Two taper roller bearings sit back to back in a robot's forearm on a 50 mm shaft. Something must hold their inner rings apart and set the preload.

The gap between the inner rings is nominally 40 mm but differs from one forearm to the next. It is measured at assembly, and the finished length must be 0.03 mm less, within 0.01 mm. The ring faces may be touched only inside Ø60 mm, as the cages begin beyond that. Around the part, the housing has a Ø80 mm bore, 36.5 mm long and centred on the gap. The bearings' outer rings are pressed in against both ends of this bore, and leave an opening of only about Ø75 mm.

The shaft, Ø49.98 mm with a lead-in 1 mm deep, is pushed through last, when nobody can see or reach the part. An end screw then clamps the stack with up to 30 kN. The space is greased and sealed. 150 a year.

Because every gap differs, the length has to be finished at assembly. I turn the spacer from C45 with 0.45 mm extra at each end, and the fitter grinds both faces to the measured gap less 0.03 mm.

The spacer is a plain sleeve, 58 mm in diameter, inside the 60 mm limit, and the bore is 50.1 mm so that the shaft slides through. With its corners chamfered, each face still has about 500 mm², so 30 kN presses with 60 MPa.

The shaft arrives blind, so the spacer must already be in line. A collar of 79 mm, resting in the 80 mm housing bore, would let it drop by only 0.5 mm, but is 4 mm too wide for the outer rings' opening. Both rings must be seated for measuring, so one would have to come out again. A collar of 74 mm would pass, but drop by 3 mm, and the shaft's lead-in picks up only 1 mm.

The plain sleeve goes in past the seated outer rings, which stay where they were measured. On the bench, the fitter pushes an arbor, 49.9 mm in diameter and 80 mm long, through both inner rings and the spacer, which can then drop by only 0.15 mm: 0.05 mm with the arbor in the rings, and 0.1 mm on the arbor. The shaft follows the arbor end to end and pushes it out on the other side.

CAD program (build123d, mm):

```python
"""Elbow spacer, drawn as finished for the nominal gap: from one inner ring at z = 0 to the other at z = 40.
It is turned 0.45 longer at each end, with end chamfers of 0.95, of which grinding leaves the 0.5 drawn here."""

import math
from typing import NamedTuple
from build123d import *

BEARING_BACK = 40


def drill(*rows):
    """Cuts rows of holes from the part that is being built."""
    for row in rows:
        if row.kind == "slotted":
            extrude(row.slot(row.d), -row.deep, mode=Mode.SUBTRACT)
            extrude(row.slot(row.cone), (row.d - row.cone) / 2, taper=45, mode=Mode.SUBTRACT)
        else:
            with Locations(*[Plane(origin=p, z_dir=row.out).location for p in row.at]):
                add(row.cutter(), mode=Mode.SUBTRACT)


class Turned(NamedTuple):
    """A turned section: (diameter, up to z) outside and inside, from start. Outer corners are chamfered by edge; nose is the length of a 20 degree lead-in at the start;
    bevel is the radius, z and size of a corner that is prepared for a weld."""
    start: float
    outside: list
    inside: list = []
    edge: float = 0.5
    nose: float = 0
    bevel: tuple = ()

    def points(self):
        def stairs(steps):
            return [p for (d, to), since in zip(steps, [self.start] + [z for _, z in steps]) for p in ((d / 2, since), (d / 2, to))]
        loop = stairs(self.outside) + stairs(self.inside or [(0, self.outside[-1][1])])[::-1]
        section = []
        for before, here, after in zip(loop[-1:] + loop, loop, loop[1:] + loop[:1]):
            back, on = Vector(before) - Vector(here), Vector(after) - Vector(here)
            size = self.bevel[2] if here == self.bevel[:2] else min(self.edge, back.length * 0.4, on.length * 0.4)
            if self.nose and here == loop[0]:
                section += [(here[0] - self.nose * math.tan(math.radians(20)), here[1]), (here[0], here[1] + self.nose)]
            elif here[0] > 0 and on.cross(back).Z > 0 and size >= 0.2:
                section += [tuple(Vector(here) + way.normalized() * size)[:2] for way in (back, on)]
            else:
                section.append(here)
        return section


def half_section(points):
    with BuildSketch(Plane.XZ) as sketch:
        with BuildLine():
            Polyline(*points, close=True)
        make_face()
    return sketch.sketch


def turned(section, *holes):
    with BuildPart() as piece:
        revolve(half_section(section.points()), Axis.Z)
        drill(*holes)
    return piece.part


def spacer(bore, outer, length):
    """Between two cones. It passes the seated cups, and a fitting arbor keeps it in line until the shaft comes."""
    return Turned(0, [(outer, length)], [(bore + 0.1, length)])


ELBOW_SPACER = spacer(50, 58, 2 * (BEARING_BACK - 20))

result = turned(ELBOW_SPACER)
```
